This part joins a turning camera post to the spindle that pans it. Heights are above the bracket on which the pan unit stands.

The spindle is 25 mm across, ends at 92 and has a 6.1 mm cross hole at 76. Its fixed housing ends at 56. The post is an aluminium tube with a 40 mm bore and 2.5 mm wall. It starts at 58, and M6 cross bolts go through it at 76 and 126.

Post and head weigh about 4 kg, centred 650 mm up, and see side jolts of 3 g. The drive turns them with up to 9 N m. The camera picture must not wobble, so no joint may rock, yet it must come apart with hand tools. Weather reaches it. We need 200 a year.

The jolt makes 4 × 9.81 × 3 × 0.55 = 65 N m about the joint. One bolt would leave the post free to rock about it. Two bolts 50 mm apart turn the moment into 1.3 kN at each, so the hub runs from 58 to 144 and backs both.

It is turned from 6061-T6, 39.7 mm across, which leaves the post 0.15 mm a side. The bore is 25 mm throughout, and the start at 58 stays 2 mm clear of the fixed housing.

The two ends work differently. A 3 mm slit through one wall runs up to 108. The lower bolt passes through post, hub and spindle, draws the slit shut and grips the spindle; it also carries the drive's torque. Above 108 the ring is whole, so the upper bolt pulls the thin post onto something that doesn't give.

Both cross holes are 6.1 mm, close to the M6 bolts.

CAD program (FreeCAD, mm):

```python
"""Post hub. Its slit end closes on the spindle; its whole end bears the upper bolt."""

import FreeCAD as App
import Part
from FreeCAD import Vector

SPINDLE_BEARING = (25, 47, 12)  # 6005-2RS
SPINDLE_HUB = (39.7, 58, 94)
HUB_SLIT = 3  # the cross bolt draws the hub shut on the spindle
SPINDLE_BOLT_AT = 76
POST_HUB = (108, 144)  # in the post's foot: its slit to, its end; from the pan bracket
POST_BOLTS_AT = (SPINDLE_BOLT_AT, 126)  # both draw the post onto its hub, so that it can't rock
X = Vector(1, 0, 0)
Z = Vector(0, 0, 1)


def holes(d, points, axis=Z, length=30):
    """Holes of that length about each point, to cut from a piece."""
    return [Part.makeCylinder(d / 2, length, p - axis * (length / 2), axis) for p in points]


def section(profile):
    """Half a section about z, from (radius, z) points."""
    points = [Vector(r, 0, z) for r, z in profile]
    return Part.Face(Part.makePolygon(points + points[:1]))


def turned(outside, inside):
    """A round piece from its outer and inner profile, both as (radius, z) in rising z."""
    return section([*outside, *reversed(inside)]).revolve(Vector(0, 0, 0), Z, 360)


def bore(d, a, b, lead=0.5):
    """The profile of a plain bore with a lead-in at each end."""
    return [(d / 2 + lead, a), (d / 2, a + lead), (d / 2, b - lead), (d / 2 + lead, b)]


def spindle_hub_profile(end=SPINDLE_HUB[2]):
    d, start, _ = SPINDLE_HUB
    return [(d / 2, start), (d / 2, end - 0.6), (d / 2 - 0.6, end)], bore(SPINDLE_BEARING[0], start, end)


hub = turned(*spindle_hub_profile(POST_HUB[1]))
for hole in holes(6.1, [Vector(0, 0, z) for z in POST_BOLTS_AT], X, 50):
    hub = hub.cut(hole)

# The slit is on the +y side only, with a round end
r = HUB_SLIT / 2
low = SPINDLE_HUB[1] - 1
high = POST_HUB[0] - r
slit = Part.Wire([
    Part.LineSegment(Vector(-r, 0, low), Vector(-r, 0, high)).toShape(),
    Part.Arc(Vector(-r, 0, high), Vector(0, 0, POST_HUB[0]), Vector(r, 0, high)).toShape(),
    Part.LineSegment(Vector(r, 0, high), Vector(r, 0, low)).toShape(),
    Part.LineSegment(Vector(r, 0, low), Vector(-r, 0, low)).toShape(),
])
hub = hub.cut(Part.Face(slit).extrude(Vector(0, SPINDLE_HUB[0], 0)))

result = hub
Part.show(result)
```
